This part hangs a small drive motor under the side corner of a robot's 1.6 mm circuit board. Take as datum the board's 3.1 mm screw hole at its underside, x outward and z up. An ST2.9 tapping screw comes from above, and a slot in the board, 2.2 mm in x and 3.4 mm in y, has its middle at x = -2.6, y = 5.4. The motor's face has its middle at x = -0.1, z = -27.5, and the shaft points down and inward at 65 degrees to the floor. The can is 12 mm wide in y, 10 mm over its flats and 15 mm long, with a 4 mm boss 0.8 mm high and two M1.6 holes 9 mm apart in y. The tyre on the shaft starts 1.3 mm from the face and meets the floor at x = -2.1, z = -33.5, where it pushes up with 5.6 N. Indoor use; 4,000 a year.

The motor must keep its angle on a single screw, so the part needs a seat, a long leg and something to stop it turning. I cut it from 0.8 mm galvanised sheet by laser and bend it three times; 4,000 a year doesn't justify a press tool.

The strip is 13 mm wide. From the eye it runs outward, then folds back by 115 degrees and follows the motor, 1 mm from its flat. The floor's push acts 8.2 mm from that knee: 46 N mm, or 33 MPa.

The eye has a 2.2 mm core hole, in which the tapping screw forms its own thread. Beside it a 2 mm tab bends up into the slot. With 0.2 mm of play at 5.9 mm from the screw, the bracket can turn by about 2 degrees.

The foot is as thick as the boss is high. A 4.2 mm pilot hole centres the motor, two 1.8 mm holes pass its screws, and 0.5 mm stays free above the tyre.

CAD program (FreeCAD, mm):

```python
"""Motor bracket."""

import math

import FreeCAD as App
import Part
from FreeCAD import Vector


def sin(degrees):
    return math.sin(math.radians(degrees))


def cos(degrees):
    return math.cos(math.radians(degrees))


def tan(degrees):
    return math.tan(math.radians(degrees))


MOTOR_FLATS = 10
FACE_PITCH = 9
TILT = 65  # of leg and shaft against the floor
BRACKET_T, BRACKET_W, BRACKET_R = 0.8, 13, 1
KNEE = 6.1  # from the screw to where the outer faces of eye and leg meet
LEG = 27.5  # from there to the motor's face
EYE_R, EYE_HOLE = 3.6, 2.2  # core hole for an ST2.9 tapping screw (DIN 7975)
TAB_W, TAB_Y, TAB_H = 2, 5.9, 2.8  # the tab stands beside the screw, in line with the eye's end
TAB_X = TAB_W / 2 - EYE_R
MOTOR_OFF = 6  # from the leg to the shaft
PILOT_D, FACE_HOLE = 4.2, 1.8


def pair(pitch):
    return [(-pitch / 2, 0), (pitch / 2, 0)]


def folded(corners, width):
    """Sheet with the side view given as (point, radius), its width centred on the points."""
    edges = []
    last = corners[-1][0]  # a sharp corner
    for i, (point, radius) in enumerate(corners):
        if not radius:
            edges.append(Part.LineSegment(last, point).toShape())
            last = point
            continue
        back = (corners[i - 1][0] - point).normalize()
        on = (corners[i + 1][0] - point).normalize()
        half = math.degrees(back.getAngle(on)) / 2
        start = point + back * (radius / tan(half))
        end = point + on * (radius / tan(half))
        middle = point + (back + on).normalize() * (radius / sin(half) - radius)
        edges.append(Part.LineSegment(last, start).toShape())
        edges.append(Part.Arc(start, middle, end).toShape())
        last = end
    return Part.Face(Part.Wire(edges)).extrude(width).translated(width * -0.5)


LEG_WAY = Vector(-cos(TILT), 0, -sin(TILT))
LEG_OUT = Vector(sin(TILT), 0, -cos(TILT))
MOTOR_FACE = App.Placement(Vector(KNEE, 0, 0) + LEG_WAY * LEG + LEG_OUT * MOTOR_OFF,
                           App.Rotation(Vector(0, 1, 0), LEG_OUT, LEG_WAY, "ZXY"))
EYE_FLAT = KNEE - (BRACKET_R + BRACKET_T) / tan(TILT / 2)  # where the fold begins
EYE_END = EYE_FLAT - BRACKET_T  # where the eye has the strip's full width
EYE_OUTLINE = [(0, EYE_R), (EYE_END, BRACKET_W / 2)]  # the eye's flank

knee = Vector(KNEE, 0, 0)
heel = knee + LEG_WAY * (LEG + BRACKET_T) - LEG_OUT * BRACKET_T
strip = folded([
    (Vector(EYE_END, 0, 0), 0),
    (knee, BRACKET_R + BRACKET_T),
    (knee + LEG_WAY * LEG, BRACKET_R),
    (MOTOR_FACE.Base, 0),
    (MOTOR_FACE.Base + LEG_WAY * BRACKET_T, 0),
    (heel, BRACKET_R + BRACKET_T),
    (Vector(KNEE - BRACKET_T / tan(TILT / 2), 0, -BRACKET_T), BRACKET_R),
    (Vector(EYE_END, 0, -BRACKET_T), 0),
], Vector(0, BRACKET_W, 0))

# eye
flanks = [Vector(x, -y, 0) for x, y in EYE_OUTLINE] + [Vector(x, y, 0) for x, y in EYE_OUTLINE[::-1]]
sides = Part.makePolygon(flanks + [Vector(-EYE_R, EYE_R, 0), Vector(-EYE_R, 0, 0)])
end = Part.Arc(Vector(-EYE_R, 0, 0), Vector(-EYE_R * cos(45), -EYE_R * sin(45), 0), Vector(0, -EYE_R, 0))
eye = Part.Face(Part.Wire(sides.Edges + [end.toShape()])).extrude(Vector(0, 0, -BRACKET_T))

tab_in, tab_out = TAB_Y - BRACKET_T / 2, TAB_Y + BRACKET_T / 2
tab = folded([
    (Vector(TAB_X, EYE_R, -BRACKET_T), 0),
    (Vector(TAB_X, tab_out, -BRACKET_T), BRACKET_R + BRACKET_T),
    (Vector(TAB_X, tab_out, TAB_H), 0),
    (Vector(TAB_X, tab_in, TAB_H), 0),
    (Vector(TAB_X, tab_in, 0), BRACKET_R),
    (Vector(TAB_X, EYE_R, 0), 0),
], Vector(TAB_W, 0, 0))

# the foot ends round and flat, as the can does
foot = Part.makeCylinder(BRACKET_W / 2, BRACKET_T, Vector(0, 0, 0), Vector(0, 0, 1), 180)
foot = foot.common(Part.makeBox(2 * BRACKET_W, MOTOR_FLATS, BRACKET_T, Vector(-BRACKET_W, -MOTOR_FLATS / 2, 0)))
foot = foot.transformed(MOTOR_FACE.toMatrix())

bracket = strip.multiFuse([eye, tab, foot]).removeSplitter()

holes = [
    Part.makeCylinder(EYE_HOLE / 2, BRACKET_T, Vector(0, 0, -BRACKET_T)),
    Part.makeCylinder(PILOT_D / 2, BRACKET_T, MOTOR_FACE.Base, LEG_WAY),
]
for x, y in pair(FACE_PITCH):
    holes.append(Part.makeCylinder(FACE_HOLE / 2, BRACKET_T, MOTOR_FACE.multVec(Vector(x, y, 0)), LEG_WAY))

result = bracket.cut(holes).removeSplitter()
Part.show(result)
```
